- Hold up the front of a patrol robot's rear cover, and let it snap onto the deck.
- Datum: the deck's top face, at the post's own axis. One post stands 226 mm to each side of the robot's middle.
- Above: the inside of a 3 mm ASA cover, 189.4 mm up on the axis, falling 5 degrees toward the front.
- Below: a ball stud with a 10 mm long M6 thread. Its shoulder stands 5 mm above the deck. The thread needs a brass insert, 7 mm outside and 12 mm long.
- Load: a stop button sits about 45 mm away on the cover; a hard push on it is taken as 200 N. Lifting the cover pulls the ball out of its grommet.
- Dry side of the body, -20 to +40 C.
- 200 a year.

The post is a strut that must bond to ASA, so I make it of ABS rod, which takes the same solvent cement. Sawing to length and drilling one hole is all it needs.

It is 184.4 mm long on its axis, which leaves the 5 mm for the stud. The top is sawn at 5 degrees to lie flat under the cover. A diameter of 25 mm gives a cemented face of about 490 mm². The 200 N push is then only 0.4 MPa, and the joint has area to spare when the ball is pulled free.

The foot has a 7 mm hole, 20 mm deep, of which the brass insert fills the first 12 mm. Nothing on the post locates it sideways on the cover, so it must be cemented while it stands in a jig.

The model, in CadQuery:

```python
"""Waist post. z = 0 is its foot, 5 mm above the deck's top face; x points to the robot's front."""

from math import cos, radians, tan
import cadquery as cq

WALL = 3
BELT_Z, RAKE = 544, 5
ROOF_H = 78
POST_D, POSTS = 25, {"nose": (452, 176), "bonnet": (68, 226), "waist": (-58, 226), "tail": (-443, 55)}  # x, y
STUD_RISE = 5
DECK_Z = 432
DECK_T = 3
DECK_TOP = DECK_Z + DECK_T


def roof_z(x, h=ROOF_H):
    """Height of the roof, or of a plane parallel to it, at x."""
    return BELT_Z + h / cos(radians(RAKE)) - x * tan(radians(RAKE))


name = "waist"

length = roof_z(POSTS[name][0], ROOF_H - WALL) - (DECK_TOP + STUD_RISE)

above_roof = (
    cq.Workplane("XY", origin=(0, 0, length))
    .transformed(rotate=(0, RAKE, 0))
    .rect(2 * POST_D, 2 * POST_D)
    .extrude(2 * POST_D)
)

result = (
    cq.Workplane("XY")
    .circle(POST_D / 2)
    .extrude(length + POST_D)
    .cut(above_roof)
    .faces("<Z")
    .workplane(origin=(0, 0, 0))
    .hole(7, 20)
)
```
